- Wanted: a shelf beside a robot slide for its valves, and for the end of its drag chain.
- Datum: the slide deck's front left corner, top face. x is to the right, y to the rear.
- Deck: M6 threads at x = 12 and 66, y = 12 and 152.
- Drag chain: arrives from below; end bracket centred on x = -134, M4 screws at x = -154 and -114, y = 24. Its cables, over a width of 66 mm, must come up behind the bracket.
- A second chain passes below the shelf, its top 18 mm under the datum. It must stay clear.
- Kick drive: 60 mm square, standing at x = 6 to 66, y = 175 to 235.
- To carry: a valve block 60 x 90 mm, an ejector 22 x 90 mm and a junction box 40 x 90 mm, each with two M4 at 102 mm; 0.8 kg together.
- A sheet cover closes over them from the front and left.
- A fitter may lean on the outer edge with 100 N.
- 150 a year.

The second chain decides the level. Lying on top of the deck, the shelf keeps the full 18 mm over it.

It is a 10 mm plate in 6061-T6, milled and painted. It overlaps the deck by 77 mm and reaches 183 mm beyond it. A fitter's 100 N there gives 100 · 183 / (165 · 10² / 6) ≈ 7 MPa at the deck's edge, and it sags about 0.2 mm.

The thickness also serves the screws. Valve and chain screws get a full thread right through, with no nuts to reach, and the cover's M4 fit into the plate's edges with 3 mm above and below.

The rear right corner is cut out round the kick drive, with 9 to 10 mm of air. Behind the chain bracket an opening of 72 x 60 mm with 6 mm corners lets the cables up. The three units stand side by side between it and the right edge, all lengthwise.

The model, in CadQuery:

```python
"""Valve shelf. Lies on the slide's deck, and so leaves 18 over the second chain.
Drawn about the arm's tool axis: the brief's datum lies at x = -362, y = -40, z = 44, with the same directions."""

import cadquery as cq

PITCH = {4: 0.7}
CLEARANCE = {6: 6.6}
DECK_THICK = 16
SHELF, SHELF_THICK = (-545, -285), 10
VALVE_COVER_NOTCH = (-365, 125)
MEDIUM_LINK_WIDTH = 78
LINK_HOLES = 24
KICK_CHAIN_X = -496
FRONT, REAR = -40, 210
UNITS = {"Valve manifold": (60, 90, 40), "Vacuum ejector": (22, 90, 42), "Slide junction box": (40, 90, 30)}
PRODUCT_UNITS = [("Slide junction box", -425, 50), ("Valve manifold", -320, 40), ("Vacuum ejector", -375, 40)]
DECK_Z = 28
DECK_TOP = DECK_Z + DECK_THICK
COVER_SCREW_DEPTH = 10


def about(size, middle=0):
    return middle - size / 2, middle + size / 2


def tap(body, face, points, m, depth):
    """A blind thread has three pitches of core hole under it."""
    body = body.copyWorkplane(face).pushPoints(points).hole(m, depth)
    return body.copyWorkplane(face).pushPoints(points).hole(round(m - PITCH[m], 1), depth + 3 * PITCH[m])


(left, right), (step_x, step_y) = SHELF, VALVE_COVER_NOTCH
level = DECK_TOP + SHELF_THICK / 2

part = (
    cq.Workplane("XY", origin=(0, 0, DECK_TOP))
    .polyline([(left, FRONT), (right, FRONT), (right, step_y), (step_x, step_y), (step_x, REAR), (left, REAR)])
    .close()
    .extrude(SHELF_THICK)
    .edges("|Z and (<X or >X or >Y)")
    .fillet(4)
    .edges(cq.selectors.NearestToPointSelector((step_x, step_y, level)))
    .fillet(6)
)

cable_way = (
    cq.Workplane("XY", origin=(KICK_CHAIN_X, (25 + 85) / 2, DECK_TOP))
    .rect(MEDIUM_LINK_WIDTH - 6, 85 - 25)
    .extrude(SHELF_THICK)
    .edges("|Z")
    .fillet(6)
)
part = part.cut(cable_way)

shelf_bolts = [(x, y) for x in (-350, -296) for y in (-28, 112)]
kick_chain_bolts = [(x, FRONT + LINK_HOLES) for x in about(MEDIUM_LINK_WIDTH - 38, KICK_CHAIN_X)]
unit_bolts = [(x, v) for name, x, y in PRODUCT_UNITS for v in about(UNITS[name][1] + 12, y)]
top = cq.Workplane("XY", origin=(0, 0, DECK_TOP + SHELF_THICK))
part = part.copyWorkplane(top).pushPoints(shelf_bolts).hole(CLEARANCE[6], SHELF_THICK)
part = part.copyWorkplane(top).pushPoints(kick_chain_bolts + unit_bolts).hole(4, SHELF_THICK)

# cover screws in the front and left edges
part = tap(part, cq.Workplane("XZ", origin=(0, FRONT, level)), [(-440, 0), (-322, 0)], 4, COVER_SCREW_DEPTH)
part = tap(part, cq.Workplane("ZY", origin=(left, 0, level)), [(0, 10), (0, 160)], 4, COVER_SCREW_DEPTH)

result = part
```
